- Plain guide for one jaw of a pneumatic gripper, sliding 12.7 mm in a body; oil mist and fine chips.
- Datum: the end held in the jaw. The jaw's seat is 7.97 mm across and 6 deep, with a flat 3.43 from the axis; an M4 screw reaches 7.3 into the rod.
- Two bronze bushes, 8 H7 and 12 long, start 11.5 and 65.5 from the datum when shut, and 24.2 and 78.2 when open. A wiper lip lies 2.7 beyond the farther bush.
- When shut, the opposite jaw's finger face is 96 from the datum; the rod mustn't stand out of it.
- Bending: up to 8.4 N m when a finger is blocked.
- Needed: 1,000 a year.

With the jaw open, the far wiper's lip sits 92.9 mm along the rod. With it shut, the rod must end before 96 mm. A length of 94 mm with a 0.5 mm end chamfer serves both.

Hardened h6 shafting comes straight and round, so I cut it to length and tap its soft core. The first 6.5 mm, at the jaw, keeps the full 8 mm, which is 0.03 mm tight in the seat. The running length is ground to 7.93 mm and hard-chromed to 7.95 mm, which gives 0.05 mm of play in the bushes and protects against the mist.

The flat matches the seat. The rod is weakest just outside the jaw, where the flat ends around the M4 thread. There 8.4 N m gives about 200 MPa, which is modest for this steel.

The part in OpenSCAD (millimetres):

```openscad
// Guide rod.

$fn = 96;
eps = 0.01;

BODY_LENGTH = 72;
JAW_THICK = 13;
JAW_GAP = 2.5;
LEAD_IN = 0.3;
SMALL_LEAD_IN = 0.2;
END = BODY_LENGTH / 2;
JAW_FACE = END + JAW_GAP + JAW_THICK;
M4 = [4, 0.7, 3.3];
DRILL_POINT = 118;
TAP_RUN_OUT = 1.5;  // pitches of drilled hole under a thread
ROD_D = 8;
ROD_PLAY = 0.05;  // of the finished rod in its sized bush
CHROME = 0.01;  // a side; the guide rod is ground so much under
ROD_SET_BACK = 2;  // of the free end, behind the other jaw's face
ROD_CHAMFER = 0.5;  // at the free end; the jaw's end has a smaller one, and keeps its bearing face
ROD_TAP_DEPTH = 8.5;
// the flat fits the jaw's seat, and keeps the rod from turning while its screw is driven
ROD_FLAT = 3.4;
ROD_FLAT_LENGTH = 6.5;
ROD_FLAT_BLEND = 2;
FLAT_ANGLE = 135;  // degrees from +X to the flat, about the rod's axis
RACK_ROD_D = ROD_D - ROD_PLAY;
GUIDE_ROD_D = RACK_ROD_D - 2 * CHROME;
SEAT_DEPTH = 6;
ROD_START = END + JAW_GAP + SEAT_DEPTH;
ROD_LENGTH = ROD_START + JAW_FACE - ROD_SET_BACK;

function point_length(d) = d / 2 / tan(DRILL_POINT / 2);

function drilled_depth(thread, depth) = depth + TAP_RUN_OUT * thread[1];

// A tapped hole down from z = 0, with a 45 degree mouth and a drill point.
module tapped(thread, depth, mouth = LEAD_IN) {
    r = thread[0] / 2;
    drill_r = thread[2] / 2;
    drilled = drilled_depth(thread, depth);
    rotate_extrude()
        polygon([
            [0, -drilled - point_length(thread[2])],
            [drill_r, -drilled],
            [drill_r, -depth],
            [r, -depth],
            [r, -mouth],
            [r + mouth + eps, eps],
            [0, eps]
        ]);
}

// A circle with a flat toward +X, and blended corners.
module flatted_round(d, flat, corner) {
    offset(r = corner) offset(delta = -corner)
        difference() {
            circle(d = d);
            translate([flat, -d / 2]) square(d);
        }
}

// The jaw's end, with its flat and lead-in.
module seat_end() {
    r = ROD_D / 2 - LEAD_IN;
    intersection() {
        linear_extrude(ROD_FLAT_LENGTH)
            rotate(FLAT_ANGLE) flatted_round(ROD_D, ROD_FLAT, ROD_FLAT_BLEND);
        translate([0, 0, -eps])
            cylinder(h = ROD_FLAT_LENGTH + 2 * eps, r1 = r - eps, r2 = r + ROD_FLAT_LENGTH + eps);
    }
}

// The ground length, from the flat to the free end.
module shank(d) {
    rotate_extrude()
        polygon([
            [0, ROD_FLAT_LENGTH],
            [d / 2, ROD_FLAT_LENGTH],
            [d / 2, ROD_LENGTH - ROD_CHAMFER],
            [d / 2 - ROD_CHAMFER, ROD_LENGTH],
            [0, ROD_LENGTH]
        ]);
}

difference() {
    union() {
        shank(GUIDE_ROD_D);
        seat_end();
    }
    rotate([180, 0, 0]) tapped(M4, ROD_TAP_DEPTH, mouth = SMALL_LEAD_IN);
}
```
